Twenty-one tapered rollers in a trailer wheel bearing must be kept apart, and kept on their inner ring when handled without the cup. Heights are from the ring's back face. The roller axes lean 10.25 degrees and meet on the bearing axis at 197 mm; each roller is 16.2 mm long, 8.5 mm thick at its large end, 195.2 mm from that apex, and 7.8 mm at its small end. The cup's raceway, a cone of 11.5 degrees with the same apex, surrounds them from 5.1 to 21.6 mm. The ring's front rib is 57.6 mm across, ends at 22.2 mm and stands 0.85 mm above the raceway; the rollers must pass it at assembly and never afterwards. A 56 mm washer sits on the front face, and the room ends at 0 and 25.2 mm. Grease reaches 120 °C, with peaks of 150 °C. The works needs 500,000 a year at low cost.

The heat rules out polyamide and the cost rules out machined brass, so this is one pressing in 1.2 mm DC01 steel: drawn to a cone, pierced, punched and coined.

The cone's half angle of 11.15 degrees keeps the wall about 1 mm inside the cup and the bars outside the roller centres. Windows tapering from 8.0 to 7.15 mm are narrower than the rollers, which stand out but can't pass. Inside, the bars have faces at 24 degrees with 0.12 mm of play, so with the cage centred a seated roller lifts 0.12/sin 24° = 0.3 mm, too little to clear the 0.85 mm rib.

To let the rollers on, the small end is made 0.6 mm open on the radius and closed over the filled ring; soft steel allows that.

The inward flange stiffens the small end, and its 61.6 mm hole clears rib and washer. Bars stay 3.2 mm wide for the punches. Three windows are cut at a stroke.

The part in CadQuery (millimetres):

```python
"""Cage."""

from math import cos, pi, radians, sin, tan
import cadquery as cq

APEX = 197
CUP_ANGLE = 11.5
RACE_ANGLE = 9
RIB_REACH = 195.2  # from the apex to the large rib
ROLLERS = 21
ROLLER_LENGTH = 16.2
SHEET = 1.2
CAGE_ANGLE = 11.15
CAGE_FACE = 24
CAGE_BEND = 2.4  # outside radius
FLANGE_BORE = 61.6
LARGE_RING = 2.5  # from the windows to the rim
WINDOW_WIDE, WINDOW_NARROW = 8, 7.15
WINDOW_PLAY = 0.3  # at each end of the roller
WINDOW_CORNER = 0.5
GUIDE_ANGLE, GUIDE_PLAY = 24, 0.12  # the coined faces inside the bars, and their gap to a seated roller
ROLLER_TILT = (CUP_ANGLE + RACE_ANGLE) / 2
ROLLER_TAPER = (CUP_ANGLE - RACE_ANGLE) / 2
WINDOW_LENGTH = ROLLER_LENGTH + 2 * WINDOW_PLAY
WINDOW_REACH = RIB_REACH - ROLLER_LENGTH / 2
RIM_REACH = RIB_REACH + WINDOW_PLAY + LARGE_RING


def on_cone(angle, reach, lift=0):
    """(r, z) at `reach` from the apex along a cone of that half angle, and `lift` above it."""
    a = radians(angle)
    return reach * sin(a) + lift * cos(a), APEX - reach * cos(a) + lift * sin(a)


def at_height(angle, z, lift=0):
    """(r, z) where the cone, raised by `lift`, comes to height z."""
    return (APEX - z) * tan(radians(angle)) + lift / cos(radians(angle)), z


def cage_wall(depth, spread):
    """Rim and bend corner (r, z) of the cage's cone, `depth` under its outer face."""
    return on_cone(CAGE_ANGLE, RIM_REACH, -depth), at_height(CAGE_ANGLE, CAGE_FACE - depth, spread - depth)


def window_plane(spread):
    """Touches the cone along the middle of the first window: x across it, y toward the small end."""
    rim, bend = [cq.Vector(*point) for point in cage_wall(0, spread)]
    up = (bend - rim).normalized()
    middle = rim + up * (RIM_REACH - WINDOW_REACH)
    return cq.Plane(origin=(middle.x, 0, middle.y), xDir=(0, 1, 0), normal=(up.y, 0, -up.x))


def window_outline(wide, narrow, spread):
    """Closing narrows a window's small end by the change in pitch."""
    narrow, end = narrow + 2 * pi * spread / ROLLERS, WINDOW_LENGTH / 2
    corners = [(-wide / 2, -end), (wide / 2, -end), (narrow / 2, end), (-narrow / 2, end)]
    return cq.Sketch().polygon(corners + corners[:1]).vertices().fillet(WINDOW_CORNER).reset()


def guide_width(reach, depth):
    """Between a window's two guide faces, `depth` under its plane."""
    radius, height = reach * tan(radians(ROLLER_TAPER)), reach * sin(radians(CAGE_ANGLE - ROLLER_TILT)) - depth
    return 2 * (radius + GUIDE_PLAY - height * sin(radians(GUIDE_ANGLE))) / cos(radians(GUIDE_ANGLE))


def run_out(spread):
    """Distance from the axis at which the guide faces end: the coining punch has to pass through the large ring."""
    bore = window_plane(spread).toWorldCoords((0, -WINDOW_LENGTH / 2, -SHEET)).x
    return (bore**2 - (WINDOW_WIDE / 2 + GUIDE_PLAY) ** 2) ** 0.5


def pocket(spread):
    """The room of the first window, with its guide faces."""
    plane, ends = window_plane(spread), (WINDOW_REACH + WINDOW_LENGTH / 2, WINDOW_REACH - WINDOW_LENGTH / 2)
    guides = [
        window_outline(*[guide_width(reach, depth) for reach in ends], spread).moved(cq.Location((0, 0, -depth)))
        for depth in (SHEET / 2, 2 * SHEET)
    ]
    beyond = cq.Workplane("YZ", origin=(run_out(spread), 0, 0)).rect(100, 100).extrude(100)
    window = (
        cq.Workplane(plane)
        .workplane(offset=-SHEET / 2)
        .placeSketch(window_outline(WINDOW_WIDE, WINDOW_NARROW, spread))
        .extrude(SHEET, both=True)
    )
    return cq.Workplane(plane).placeSketch(*guides).loft(ruled=True).cut(beyond).union(window)


spread = 0

(rim, outer), (inner_rim, inner) = cage_wall(0, spread), cage_wall(SHEET, spread)
hole, window = FLANGE_BORE / 2 + spread, pocket(spread)
section = (
    cq.Sketch()
    .polygon([inner_rim, rim, outer, (hole, CAGE_FACE), (hole, CAGE_FACE - SHEET), inner, inner_rim])
    .vertices(cq.selectors.NearestToPointSelector((*outer, 0)))
    .fillet(CAGE_BEND)
    .reset()
    .vertices(cq.selectors.NearestToPointSelector((*inner, 0)))
    .fillet(CAGE_BEND - SHEET)
    .reset()
)
cage = cq.Workplane("XZ").placeSketch(section).revolve(360, (0, 0, 0), (0, 1, 0))
windows = cq.Workplane("XY").polarArray(0, 0, 360, ROLLERS).eachpoint(lambda loc: window.val().moved(loc))

result = cage.cut(windows)
```
